Behind a cutting gantry's beam, two equal trays in line support the cables and a drag chain 75 mm wide that lays itself down as the lifter moves. One tray begins every 1,180 mm. Brackets hold each tray from below at 21 and 1,159 mm from its start, with M4 threads 18 mm either side of the centreline. The first tray needs an M4 earth terminal near its start, clear of those screws; in the second the chain lies on that spot, so none may stand there. Somebody may lean on the tray anywhere with 200 N. Hands and cables touch its edges, sparks and dust settle on it, and 800 are made each year.

The tray must guide the chain at its sides and span 1,138 mm between brackets; upturned sides do both. It is a channel 86 mm wide, 24 mm high and 1,180 mm long, bent from 1.5 mm sheet. Inside it is 83 mm wide, so the chain has 4 mm on each side.

With 200 N at mid-span the bending moment is 200 × 1.138 / 4 = 57 N m. The channel's weakest edge, the top of its sides, sees about 118 MPa and the tray sags about 3 mm. A flat strip of this sheet would fold. A load on one edge also twists the open channel, which is still to be tested.

DX51D comes galvanised, so it needs no coating and the earth terminal finds bare metal. All holes are 4.5 mm and laser cut: four for the brackets and one for the earth, at 60 mm and 32 mm off centre. As the trays are equal, the second has the earth hole too, but it stays empty. The cut edges are broken by 0.3 mm.

The model, in CadQuery:

```python
"""Chain tray. z = 0 is its floor."""

import cadquery as cq

CLEAR = {3: 3.4, 4: 4.5, 5: 5.5, 6: 6.6, 8: 9, 10: 11, 12: 13.5, 16: 16.5, 20: 20.5}
EDGE_BREAK = 0.3  # on the cut edges, brushed by hand, as the tray is too large to tumble
SHEET = 1.5
CHAIN_SCREW_Y = 18
TRAY_L = 1180
TRAY_W = 86
TRAY_H = 24
TRAY_HOLES = (21, TRAY_L - 21)
TRAY_EARTH = (60, -32)
BOTH = (-1, 1)

# bent at an inside radius of one thickness
inside = (
    cq.Workplane("XY")
    .box(TRAY_L, TRAY_W - 2 * SHEET, TRAY_H, centered=(False, True, False))
    .edges("|X and <Z")
    .fillet(SHEET)
)
tray = (
    cq.Workplane("XY", origin=(0, 0, -SHEET))
    .box(TRAY_L, TRAY_W, TRAY_H, centered=(False, True, False))
    .edges("|X and <Z")
    .fillet(2 * SHEET)
    .cut(inside)
)

tray = (
    tray.copyWorkplane(cq.Workplane("XY"))
    .pushPoints([(x, y * CHAIN_SCREW_Y) for x in TRAY_HOLES for y in BOTH] + [TRAY_EARTH])
    .hole(CLEAR[4])
)

# Both sides of each cut, but not the mouths of round holes.
result = (
    tray.faces("<X or >X or >Z")
    .edges()
    .filter(lambda edge: abs(edge.Length() - SHEET) > 0.01)
    .chamfer(EDGE_BREAK)
)
```
